A forklift mast is hung into its machine by crane, and comes out the same way for repair. One of these parts sits on each outer rail and takes the sling.

Datum: the rail's top end and its front edge.
- The rail's outer face is flat steel, 144 mm deep.
- Mast, carriage and forks weigh up to 600 kg together. Either eye must hold all of it if the slings pull unevenly.
- Their centre of mass lies ahead of the rail's front edge, and the mast may lean only a little as it hangs.
- Shackle pin: 25 mm.
- A moving crosshead passes 14 mm outside the rail's face. Fully lowered, its top lies 130 mm below the rail's top end.
- It stays on the machine outdoors.
- Yearly need: 120.

The crosshead leaves 14 mm beside the rail, so the eye is a flat plate of 10 mm, welded to the rail's outer face, with 4 mm to spare. That is for the bare plate: a shackle stands over 20 mm outside it, in the crosshead's way. It goes on only with the crosshead fully lowered, and must come off before the mast is raised. It is cut from S355 by laser.

The plate is 60 mm wide and 135 mm long. Of that, 80 mm lie on the rail and give two long seams; 55 mm stand above it. The hole is 30 mm, free for the shackle pin, and its centre is 26 mm above the rail's end, so the shackle clears the rail. It sits 33 mm behind the front edge, well ahead of the rail's middle, because the weight hangs forward.

The whole 600 kg is 5.9 kN. Beside the hole 30 × 10 mm remain, which makes 20 MPa in a straight pull. A sling that leans in to the hook by 30° from upright also pulls sideways with 3.4 kN, 28.5 mm above the rail's end. That bends the 60 × 10 mm plate with 97 MPa; with the pull itself it is 107 MPa, under a third of the yield strength of S355. The slings must lean no further than that. The upper corners are rounded to 28 mm, so the top follows the hole.

The part in CadQuery (millimetres):

```python
"""Lifting eye. X runs to the rear and Y up, from the machine's origin: the rail's front edge is at X = 22, its top end at Y = 1130. Z is the thickness."""

import cadquery as cq

CHEEK_T = 10

eye = (
    cq.Workplane("XY")
    .moveTo((25 + 85) / 2, (1050 + 1185) / 2)
    .rect(85 - 25, 1185 - 1050)
    .extrude(CHEEK_T)
    .edges("|Z and <Y")
    .fillet(5)
    .edges("|Z and >Y")
    .fillet(28)
    .faces(">Z")
    .workplane(origin=(55, 1156, CHEEK_T))
    .hole(30)
)

result = eye
```
